Design the base that carries and wires a small classroom robot car, 20,000 a year. Datum: middle of the axle, x left, y rearward, mm. Tyres 43.6 across have inner faces at x ±26.5; the ball stands at y −52.2. A card socket (55.4 x 6) at y −27.2 takes 30 N downward.

M2 screws pass at (±20.5, ±13.2), 1.9 pegs at (±14, −4.2), and solder nuts with 4.1 x 1.4 shanks at (±7.3, −52.2), (±9.5, −11.8) and (±9.5, 10.4). Leads: switch, three 1.1 x 0.6 at 4.7 pitch, (35.7, −33.5), row turned −30° from y; 2 x 3 header at 2.54, (0, 25); receiver, three at 2.54, (0, −51.3); 9 mm microphone, two at 2.54, (−35.7, −30.4); two sensors, four each on 2.54 x 2.8, (±5.4, −40.3); 0.6 motor wires at (±3.6, ±4.3). Stay within 100 x 100.

One piece has to be both structure and wiring, so it is a circuit board: FR4, 1.6 thick, routed to outline. That thickness also hides the nuts' 1.4 shanks.

The tail is 50 wide, which leaves 1.5 to each tyre. Ahead of the tyres the board widens to about 88, so that switch and microphone find room. These wings end at y −24, 2.2 in front of the tread. The nose is an arc of radius 46.9, cut flat at y −59.6.

The card's 30 N bends the board between axle and ball. Where it narrows, the moment is 14.4 N x 24 = 346 N mm, or 16 MPa over 50 x 1.6, which is low for FR4. The inner corners there have a radius of 2.5.

Holes follow what passes through them: 2.2 for screws and pegs, 4.2 for nut shanks, 1.5 for the switch, and 0.8 to 1.0 for the other leads.

The part in build123d (millimetres):

```python
"""Chassis board. x and y count from the middle of the axle; z = 0 is the board's underside, 6.6 below the axle, and z points up."""

from build123d import *

SIDES = (1, -1)  # left, right
PITCH = 2.54
BOARD_T = 1.6
NOSE_Y, NOSE_R, NOSE_CENTRE_Y, NOSE_BLEND = -59.6, 46.9, -13.8, 20.0
WING_Y, WING_R, WAIST_R = -24.0, 5.0, 2.5
TAIL_Y, TAIL_W, TAIL_R = 28.7, 50.0, 10.0
M2_HOLE = 2.2
TOOLING_AT, TOOLING_D = (-15.5, -32.7), 1.15
CLAMP_X, CLAMP_SCREW_SPAN = 20.5, 26.4
CLAMP_SCREWS = [(s * CLAMP_X, k * CLAMP_SCREW_SPAN / 2) for s in SIDES for k in SIDES]
BALL_Y = -52.2
CASTER_SPAN = 14.6
CASTER_NUTS = [(s * CASTER_SPAN / 2, BALL_Y) for s in SIDES]
NUT_HOLE = 4.2
STRUT_NUTS = [(s * 9.5, y) for s in SIDES for y in (-11.8, 10.4)]  # for struts with M2.5 studs of 3 mm, which fill the nut and stay inside the board
PEGS = [(s * 14.0, -4.2) for s in SIDES]
SWITCH_AT = (35.7, -33.5, -30)
SWITCH_PIN_PITCH = 4.7
PORT_Y, RECEIVER_Y, MICROPHONE_AT = 25.0, -51.3, (-35.7, -30.4)
LINE_SENSORS, LINE_PINS = [(s * 5.4, -40.3) for s in SIDES], (PITCH, 2.8)
WIRE_X, WIRE_Y = 3.6, 4.3
SWITCH_HOLE, PORT_HOLE, RECEIVER_HOLE, LEAD_HOLE = 1.5, 1.0, 0.9, 0.8


def board_outline():
    with BuildSketch() as outline:
        with Locations((0, NOSE_CENTRE_Y)):
            Circle(NOSE_R)
        with Locations((0, NOSE_Y)):
            Rectangle(2 * NOSE_R, WING_Y - NOSE_Y, align=(Align.CENTER, Align.MIN), mode=Mode.INTERSECT)
        with Locations((0, WING_Y)):
            Rectangle(TAIL_W, TAIL_Y - WING_Y, align=(Align.CENTER, Align.MIN))
        fillet(outline.vertices().group_by(Axis.Y)[-1], TAIL_R)
        fillet(outline.vertices().group_by(Axis.Y)[0], NOSE_BLEND)
        corners = outline.vertices().filter_by(lambda v: abs(v.Y - WING_Y) < 0.01).sort_by(Axis.X)
        fillet([corners[0], corners[-1]], WING_R)
        fillet(outline.vertices().filter_by(lambda v: abs(v.Y - WING_Y) < 0.01 and abs(v.X) < TAIL_W / 2 + 0.01), WAIST_R)
    return outline.sketch


with BuildPart() as board:
    extrude(board_outline(), BOARD_T)
    with BuildSketch():
        with Locations(*CLAMP_SCREWS, *PEGS):
            Circle(M2_HOLE / 2)
        with Locations(*CASTER_NUTS, *STRUT_NUTS):
            Circle(NUT_HOLE / 2)
        with Locations(TOOLING_AT):
            Circle(TOOLING_D / 2)
        with Locations(Location(SWITCH_AT[:2], SWITCH_AT[2])), GridLocations(0, SWITCH_PIN_PITCH, 1, 3):
            Circle(SWITCH_HOLE / 2)
        with Locations((0, PORT_Y)), GridLocations(PITCH, PITCH, 3, 2):
            Circle(PORT_HOLE / 2)
        with Locations((0, RECEIVER_Y)), GridLocations(PITCH, 0, 3, 1):
            Circle(RECEIVER_HOLE / 2)
        with Locations(MICROPHONE_AT), GridLocations(PITCH, 0, 2, 1):
            Circle(LEAD_HOLE / 2)
        with Locations(*LINE_SENSORS), GridLocations(*LINE_PINS, 2, 2):
            Circle(LEAD_HOLE / 2)
        with GridLocations(2 * WIRE_X, 2 * WIRE_Y, 2, 2):
            Circle(LEAD_HOLE / 2)
    extrude(amount=BOARD_T, mode=Mode.SUBTRACT)

result = board.part
```
